This trunnion carries the left end of a tilting cradle. Measure z outward from the cradle's side.

- Cradle: 50 mm bore, 9 mm deep; M8 threads on R39 at 0, 45, 135, 180, 225 and 315 degrees; an 8 mm dowel on R39 at 22.5 degrees, standing out 12 mm.
- Cheek: 100 mm bore, from z 5 outward, wiped by a 96 x 2 mm O-ring.
- Bearing: bronze bush, 60.00 mm bore, z 13 to 45; its flange stops the trunnion outward, and the thrust collar, on the bearing's housing at z 46, stops it inward.
- Thrust collar: 26 mm bore, over a 1 mm shim at z 45, six M8 on R22.
- Clamp spring: 16 mm across, seated at z 26.8. The clamp's hub comes in to z 52.8.

It takes half of 160 kg, and 210 N m from the clamp. Angles must repeat after refitting. Thirty a year.

The journal must not wear, and the same piece passes 210 N m, so it is 42CrMo4: turned and drilled soft, the journal induction-hardened, then journal and spigots ground together so that they share one axis.

The journal is 59.96 mm, for 0.04 mm of clearance. A 49.98 mm spigot alone centres the flange. The dowel stands in a radial slot, 8.02 x 9 mm, so it clocks the trunnion without fighting the spigot. Six M8 at about 17 kN hold by friction: 0.15 x 6 x 17 x 39 = 600 N m.

The flange is 99.6 mm across and 13 mm thick, which sinks the screw heads and leaves room for the O-ring's groove; the ring is squeezed by 0.25 mm for little drag. At the outer end a 25.98 mm spigot centres the collar. A 17 mm bore houses the spring and leaves 9.5 mm of metal to the collar's threads.

The model, in CadQuery:

```python
"""Left trunnion."""

import math
import cadquery as cq

PLAY = 0.04  # running clearance, off the shaft
SLIP = 0.02
SHIM_T = 1  # shims, ground to suit at assembly
EDGE = 0.5  # broken edges
LEAD_IN = 1
DOWEL_SLOT_W, DOWEL_SLOT_L = 8 + SLIP, 9  # a dowel's slot lies along a radius: the spigot alone centres the trunnion, and the dowel only clocks it
JOURNAL_D = 60
CRADLE_SIDE = 139
CLAMP_WASHER = (14, 8, 1)  # DIN 988; they lie on both sides of the thin steel ring that ties the clamp to the collar
TRUNNION_SPIGOT_D, TRUNNION_SPIGOT_L, TRUNNION_FLANGE_D, TRUNNION_FLANGE_T = 50, 8, 99.6, 13
TRUNNION_SCREW_R, TRUNNION_SCREWS, TRUNNION_DOWEL = 39, (0, 45, 135, 180, 225, 315), 22.5
WIPER_D = 96.5
WIPER_GROOVE_W = 2.7
WIPER_Z = 8.5
LEFT_JOURNAL_END = 184
THRUST_COLLAR_X = LEFT_JOURNAL_END + SHIM_T
THRUST_COLLAR_T = 13
THRUST_SCREW_R = 22
GUIDE_D, GUIDE_SPIGOT_L, GUIDE_HUB_L = 26, 5, 9  # the collar's bore takes the trunnion's spigot and the clamp's hub
FLEX_T = 0.8
FLEX_X = THRUST_COLLAR_X + THRUST_COLLAR_T + CLAMP_WASHER[2]
CONE_FROM = FLEX_X + FLEX_T + CLAMP_WASHER[2]
CONE_SPRING_FITTED, CONE_SPRING_ROOM = 26, 17  # 350 N; it keeps the thrust collar on the bearing's housing and pushes the clamp's hub outward
CONE_SPRING_X = CONE_FROM - GUIDE_HUB_L - CONE_SPRING_FITTED
CLEARANCE = 9  # M8
COUNTERBORE = (14, 8.5)
THREAD_D, THREAD_PITCH, THREAD_DEPTH = 8, 1.25, 17
TAP_DRILL = 6.8
POINT = 0.3  # a drill's point, in diameters


def polar(r, angles):
    return [(r * math.cos(math.radians(a)), r * math.sin(math.radians(a))) for a in angles]


TRUNNION_POINTS = polar(TRUNNION_SCREW_R, TRUNNION_SCREWS)
THRUST_POINTS = polar(THRUST_SCREW_R, range(0, 360, 60))

end, floor = LEFT_JOURNAL_END - CRADLE_SIDE, CONE_SPRING_X - CRADLE_SIDE
tip = end + GUIDE_SPIGOT_L

# radii of the turned piece
spigot = (TRUNNION_SPIGOT_D - SLIP) / 2
flange = TRUNNION_FLANGE_D / 2
journal = (JOURNAL_D - PLAY) / 2
guide = (GUIDE_D - SLIP) / 2
room = CONE_SPRING_ROOM / 2
a, b = WIPER_Z - WIPER_GROOVE_W / 2, WIPER_Z + WIPER_GROOVE_W / 2

trunnion = (
    cq.Workplane("XZ")
    .polyline([
        (0, -TRUNNION_SPIGOT_L),
        (spigot - LEAD_IN, -TRUNNION_SPIGOT_L),
        (spigot, -TRUNNION_SPIGOT_L + LEAD_IN),
        (spigot, 0),
        (flange - LEAD_IN, 0),
        (flange, LEAD_IN),
        # wiper groove
        (flange, a),
        (WIPER_D / 2, a),
        (WIPER_D / 2, b),
        (flange, b),
        (flange, TRUNNION_FLANGE_T - EDGE),
        (flange - EDGE, TRUNNION_FLANGE_T),
        (journal, TRUNNION_FLANGE_T),
        (journal, end - EDGE),
        (journal - EDGE, end),
        (guide, end),
        (guide, tip - EDGE),
        (guide - EDGE, tip),
        # room for the spring
        (room, tip),
        (room, floor),
        (0, floor),
    ])
    .close()
    .revolve(360, (0, 0), (0, 1))
)

# screw holes
trunnion = (
    trunnion.copyWorkplane(cq.Workplane("XY", origin=(0, 0, TRUNNION_FLANGE_T)))
    .pushPoints(TRUNNION_POINTS)
    .cboreHole(CLEARANCE, *COUNTERBORE)
)

# thrust collar screws
drilled = THREAD_DEPTH + 3 * THREAD_PITCH
tapped = (
    cq.Workplane("XZ")
    .polyline([
        (0, 1),
        (THREAD_D / 2, 1),
        (THREAD_D / 2, -THREAD_DEPTH),
        (TAP_DRILL / 2, -THREAD_DEPTH),
        (TAP_DRILL / 2, -drilled),
        (0, -drilled - POINT * TAP_DRILL),
    ])
    .close()
    .revolve(360, (0, 0), (0, 1))
)
for x, y in THRUST_POINTS:
    trunnion = trunnion.cut(tapped.translate((x, y, end)))

# dowel slot
dowel_slot = (
    cq.Workplane("XY")
    .pushPoints(polar(TRUNNION_SCREW_R, [TRUNNION_DOWEL]))
    .slot2D(DOWEL_SLOT_L, DOWEL_SLOT_W, TRUNNION_DOWEL)
    .extrude(TRUNNION_FLANGE_T)
)

result = trunnion.cut(dowel_slot)
```
